A gearmotor drives each front wheel of a plow robot through this piece, so 120 are needed a year. From the shaft's shoulder as datum, the shaft is 17 mm in diameter for 47 mm and then carries an M12 nut with a 24 mm washer. Its 6 mm key lies between 6 and 42 mm and stands 2.5 mm proud. The wheel's steel disc, 4 mm thick with a 36 mm centre hole, has its inner face at 44 mm; a separate bolting flange 8 mm thick lies directly behind it. Peak torque is 55 N·m, the wheel carries about 415 N, and everything runs wet with road salt.

The wheel must be centred, driven by the key, and clamped by a nut that never touches its disc. One turned S235 piece does this, zinc plated against salt.

The body is 45 mm in diameter up to 36 mm from the shoulder. There it steps down to a 36 mm pilot, 13 mm long. The flange seats against the step and is welded on; the disc centres on the same pilot, which stands 1 mm beyond it. With the end at 49 mm, 2 mm past the shaft's seat, the nut clamps the hub alone.

The keyway runs right through, so it can be broached, and leaves 6.7 mm of wall under the pilot. At peak torque the key pushes with 55 / 0.0085 = 6.5 kN. Over its 30 mm of straight flank, 2.5 mm high, that is 86 MPa. Bore and keyway are finished after the flange is welded, since the heat moves them.

The part in FreeCAD (millimetres):

```python
"""Hub."""

import FreeCAD as App
import Part
from FreeCAD import Vector

THICK_PLATE = 8
DISC_X = 314
HUB_X = 270
HUB_D = 45
PILOT_D = 36
PILOT_L = 13
HUB_L = DISC_X - THICK_PLATE - HUB_X + PILOT_L
SHAFT_D = 17
KEY = 6
KEYWAY_TO = 11.3
LEAD_IN = 0.5

hub = Part.makeCylinder(HUB_D / 2, HUB_L - PILOT_L)
pilot = Part.makeCylinder(PILOT_D / 2, PILOT_L, Vector(0, 0, HUB_L - PILOT_L))
hub = hub.fuse(pilot).removeSplitter()
hub = hub.cut(Part.makeCylinder(SHAFT_D / 2, HUB_L))
ends = [
    e for e in hub.Edges
    if abs(e.CenterOfMass.z) < 1e-4 or abs(e.CenterOfMass.z - HUB_L) < 1e-4
]
hub = hub.makeChamfer(LEAD_IN, ends)
hub = hub.cut(Part.makeBox(KEYWAY_TO, KEY, HUB_L, Vector(0, -KEY / 2, 0)))

result = hub
Part.show(result)
```
